We need the floor between a drawing toy's moving arms and its head. Datum: body axis, z from the table, front −y.

- Below at z 82: a spine with 3 mm screw bosses at (±12.2, 35.5) and leads rising at y 28; columns at (±29.5, 28.5), 8.5 mm across, with spigots 1.6 mm high that taper from 5.5 to 5.2 mm.
- Above the columns, 6 mm dome bosses end at z 101.5; 3 mm screws pass through.
- Main board: underside z 90, holes (±37.5, −9) and (±18.5, 19). Plugs push on its front, near y −20.
- Dome: inside radius 47.8. Behind y 15.5 its seam at z 74.5 needs backing.
- Front slot's trim, fixed to the dome: inside radius 46, with a flange over the floor's rim from radius 43.5, underside z 83.7.
- Arm carrier: top z 68, hinged along x at y 27, z 60.5. Stop it at 1.5 degrees up; it pushes with 75 N near y −2.
- Arms turn about (±17.5, −8), from straight ahead to 85 degrees outward.
- Fingers entering the front slot mustn't reach switches at (±25, 7).

50,000 a year.

Everything here hangs from or stands on one level, so I make a single ABS moulding: a 1.6 mm deck with walls below and posts above.

Two hollow posts continue the columns up to the dome's bosses, so the long screws squeeze the posts and not the deck. Bores underneath take the spigots.

Four posts carry the board. Two more, at (±12, −19), have no screws; they bear it when the front plugs are pushed in. Ribs 4.4 mm high join most of the posts and stiffen the deck.

Below, 1.2 mm walls hang down to z 68.8, between the hubs and round each switch. They shut fingers out and stop the carrier. The middle wall alone has 12 × 1.2 = 14.4 mm² of edge, so 75 N gives about 5 MPa there.

The same push bends the deck, which the columns hold at the back and the trim's flange in front: 75 × 30.5 × 42 / 72.5 = 1325 N mm. With fore-and-aft ribs at the columns alone, the deck would have a section modulus of only 28 mm³. As a plain beam, not counting what the rim's sides take, it would come to 47 MPa, and ABS yields at about 40. So two more ribs, 4.4 mm high, run at x ±6 from y −19 to y 19, over the ends of the middle wall. They raise the modulus to 49 mm³ and bring the deck down to 27 MPa. Where they end in front, the moment has dropped to 1325 × 25 / 42 = 789 N mm, which the outer two ribs bear at under 30 MPa.

At the back a skirt runs down to z 71.5, behind the seam. A window of 26 × 8 mm lets the leads through. Inside corners at the deck are rounded by 0.8 mm.

The part in build123d (millimetres):

```python
"""Head floor."""

import functools
import math
from build123d import *

WALL = 2  # shells
THIN = 1.6  # webs and inner parts, such as this deck
RIB = 1.2
THIN_ROOT_R = THIN / 2
CORNER_R = 1.5
DRAFT = 1
FINE_DRAFT = 0.75  # bosses and bores
SHUT_DRAFT = 3  # where the mould's halves shut on each other
PLAY = 0.1  # a side, between pieces that slip together
SHELL_PLAY = 0.3  # a side, between the large shells
BIG_L = 10
TIE_L = 30
BIG_CLEAR = 3.4
BIG_BOSS = 6
SMALL_PILOT = 1.7
SMALL_BOSS = 4.5
HEIGHT, HEAD_R, HEAD_LEAN = 154, 49, 2  # a ball on a cone
SEAM_Z, SEAM_GAP = 74.5, 0.1
BASE_TOP_R = 50.1
SLOT_END = 15.5
TRIM_IN_R = 46
DISC_Z = 68
HINGE_Y = 27
SPINE_SCREWS = [(-12.2, 35.5), (12.2, 35.5)]
TIES = [(-29.5, 28.5), (29.5, 28.5)]
COLUMN_D = 8.5
COLUMN_TOP = 2.5
SPIGOT_D = 5.5
LIFT_UP = 1.5
GUARD_Y, GUARD_MIDDLE, GUARD_FRONT, GUARD_END = -1.7, 6, (23.5, 33), (42.9, 19)  # walls that keep fingers from the switches and leads
FLOOR_Z, FLOOR_WINDOW, FLOOR_RIB_H, FLOOR_RIB_Y, SKIRT_Z = 82, (26, 8, 27.8), 4.4, 19, 71.5
SKIRT_ENDS = [(-42.7, 16.8), (42.7, 16.8)]  # beads that close the notch between skirt and guard
MAIN_Z = 90
MAIN_SCREWS = [(-37.5, -9), (37.5, -9), (-18.5, 19), (18.5, 19)]
MAIN_REST_X = 12
MAIN_REST_D = 2.5


def lean(height, draft=DRAFT):
    return abs(height) * math.tan(math.radians(draft))


TIE_SEAT = FLOOR_Z - COLUMN_TOP
TIE_Z = TIE_SEAT + TIE_L - (BIG_L - WALL)  # where the dome stands on the floor's posts
GUARD_Z = DISC_Z + lean(HINGE_Y - GUARD_Y + RIB / 2, LIFT_UP)  # the carrier comes up against the guard


def taper(d, root, tip, draft=FINE_DRAFT):
    """A round post or hole along z, d across at its tip and wider at its root."""
    plane = Plane((0, 0, root), x_dir=(1, 0, 0), z_dir=(0, 0, tip - root))
    if not draft:
        return Solid.make_cylinder(d / 2, abs(tip - root), plane)
    return Solid.make_cone(d / 2 + lean(tip - root, draft), d / 2, abs(tip - root), plane)


def pad(length, width, root, tip, draft=DRAFT, radius=0):
    """An oblong rib or pocket along z, to size at its root and narrower at its tip."""
    with BuildPart() as block:
        with BuildSketch():
            RectangleRounded(length, width, radius) if radius else Rectangle(length, width)
        extrude(amount=abs(tip - root), taper=draft)
    return block.part.solid().moved(Location((0, 0, root), (0 if tip > root else 180, 0, 0)))


def rib(a, b, root, tip, thick=RIB):
    """A drafted rib from a to b."""
    a, b = Vector(a), Vector(b)
    middle, run = (a + b) / 2, b - a
    wall = pad(math.hypot(run.X, run.Y), thick + 2 * lean(tip - root, FINE_DRAFT), root, tip, FINE_DRAFT)
    return wall.moved(Location((middle.X, middle.Y), math.degrees(math.atan2(run.Y, run.X))))


def turned(*points):
    """A solid of revolution about z through (radius, height) points."""
    with BuildPart() as ring:
        with BuildSketch(Plane.XZ):
            with BuildLine():
                Polyline(*points, close=True)
            make_face()
        revolve(axis=Axis.Z)
    return ring.part


def inside_corners(body):
    """The edges at which two faces of a body meet in a sharp inside corner."""
    normals = {}
    for face in body.faces():
        for edge in face.edges():
            normals.setdefault(edge, []).append(face.normal_at(edge @ 0.5))
    return [e for e, n in normals.items() if n[0].get_angle(n[-1]) > 10 and body.is_inside(e @ 0.5 + (n[0] - n[-1]).normalized() * 0.02)]


def roots(body, *heights):
    """The inside corners that lie level at these heights."""
    return [e for e in inside_corners(body) if any(all(abs((e @ t).Z - z) < 0.01 for t in (0, 0.5, 1)) for z in heights)]


def upright_corners(body):
    return [e for e in inside_corners(body) if abs((e @ 1).Z - (e @ 0).Z) > WALL]


def head_radius(z, inset=0):
    return (HEAD_R - inset) / math.cos(math.radians(HEAD_LEAN)) + lean(HEIGHT - HEAD_R - z, HEAD_LEAN)


@functools.cache
def head(inset=0, foot=SEAM_Z + SEAM_GAP):
    """The head's outer body, or the one that lies inset inside it."""
    centre = Vector(0, HEIGHT - HEAD_R)
    with BuildPart() as body:
        with BuildSketch(Plane.XZ):
            with BuildLine():
                crown = CenterArc(centre, HEAD_R - inset, HEAD_LEAN, 90 - HEAD_LEAN)
                Polyline(crown @ 1, (0, foot), (head_radius(foot, inset), foot), crown @ 0)
            make_face()
        revolve(axis=Axis.Z)
    return body.part


def floor_back():
    """What lies behind the slot's ends."""
    return Pos(0, SLOT_END + 0.3 + 60) * pad(200, 120, FLOOR_Z + THIN, GUARD_Z - 1, SHUT_DRAFT)


def guard():
    """Walls that hang from the floor: a braced one between the hubs, and one round each switch that ends on the skirt."""
    walls = [rib((-GUARD_MIDDLE, GUARD_Y), (GUARD_MIDDLE, GUARD_Y), FLOOR_Z, GUARD_Z), rib((0, GUARD_Y), (0, GUARD_Y + 8), FLOOR_Z, GUARD_Z)]
    for side in (-1, 1):
        start, corner = [(side * x, GUARD_Y) for x in GUARD_FRONT]
        walls += [rib(start, corner, FLOOR_Z, GUARD_Z), rib(corner, (side * GUARD_END[0], GUARD_END[1]), FLOOR_Z, GUARD_Z), Pos(*corner) * taper(RIB + 0.1, FLOOR_Z, GUARD_Z)]
    return walls


top, back = FLOOR_Z + THIN, WALL + SHELL_PLAY
with BuildPart() as skirt:  # it backs the seam between dome and cup
    add(turned((BASE_TOP_R, FLOOR_Z), (BASE_TOP_R, SKIRT_Z), (head_radius(SKIRT_Z, back + THIN), SKIRT_Z), (head_radius(FLOOR_Z, back + THIN), FLOOR_Z)))
    with Locations(*SKIRT_ENDS):
        add(taper(WALL + 0.2, FLOOR_Z, SKIRT_Z))
    add(floor_back(), mode=Mode.INTERSECT)
with BuildPart() as outline:
    add(head(back, GUARD_Z - 1))
    add(floor_back(), mode=Mode.INTERSECT)
    add(taper(2 * (TRIM_IN_R - SHELL_PLAY), GUARD_Z - 1, top, 0))
with BuildPart() as floor:
    add([taper(2 * (BASE_TOP_R + WALL), FLOOR_Z, top, 0), skirt.part, *guard()])
    fillet([e for e in upright_corners(floor.part) if not SLOT_END < e.center().Y < SKIRT_ENDS[0][1]], CORNER_R)
    fillet(roots(floor.part, FLOOR_Z), THIN_ROOT_R)
    add(outline.part, mode=Mode.INTERSECT)
    with Locations(*TIES):
        add(taper(COLUMN_D, top, TIE_Z + 1.2))
    with Locations(*MAIN_SCREWS):
        add(taper(SMALL_BOSS, top, MAIN_Z))
    with Locations((-MAIN_REST_X, -FLOOR_RIB_Y), (MAIN_REST_X, -FLOOR_RIB_Y)):  # they bear the main board as its front plugs are pushed in
        add(taper(MAIN_REST_D, top, MAIN_Z))
    for side, (x, y) in zip((-1, 1), TIES):
        add([rib((x, y), (x, -y), top, top + FLOOR_RIB_H), rib((-x, side * FLOOR_RIB_Y), (x, side * FLOOR_RIB_Y), top, top + FLOOR_RIB_H)])
        add(rib((side * GUARD_MIDDLE, -FLOOR_RIB_Y), (side * GUARD_MIDDLE, FLOOR_RIB_Y), top, top + FLOOR_RIB_H))  # over the middle wall's ends, where the carrier pushes
    fillet([e for e in upright_corners(floor.part) if e.center().Z > top], CORNER_R)
    fillet(roots(floor.part, top), THIN_ROOT_R)
    with Locations(*TIES):  # a bore for the column's spigot, and a socket for the dome's boss
        add([taper(SPIGOT_D - 0.3, FLOOR_Z, TIE_Z - WALL), taper(BIG_CLEAR, TIE_Z - WALL, TIE_Z, 0), taper(BIG_BOSS + 2 * PLAY, TIE_Z + 2, TIE_Z, 8)], mode=Mode.SUBTRACT)
    with Locations(*MAIN_SCREWS):
        add(taper(SMALL_PILOT, MAIN_Z, top), mode=Mode.SUBTRACT)
    with BuildSketch(Plane.XY.offset(FLOOR_Z)):
        with Locations((0, FLOOR_WINDOW[2])):
            RectangleRounded(*FLOOR_WINDOW[:2], 1.5)
        with Locations(*SPINE_SCREWS):
            Circle(BIG_CLEAR / 2)
    extrude(amount=THIN, mode=Mode.SUBTRACT)

result = floor.part
```
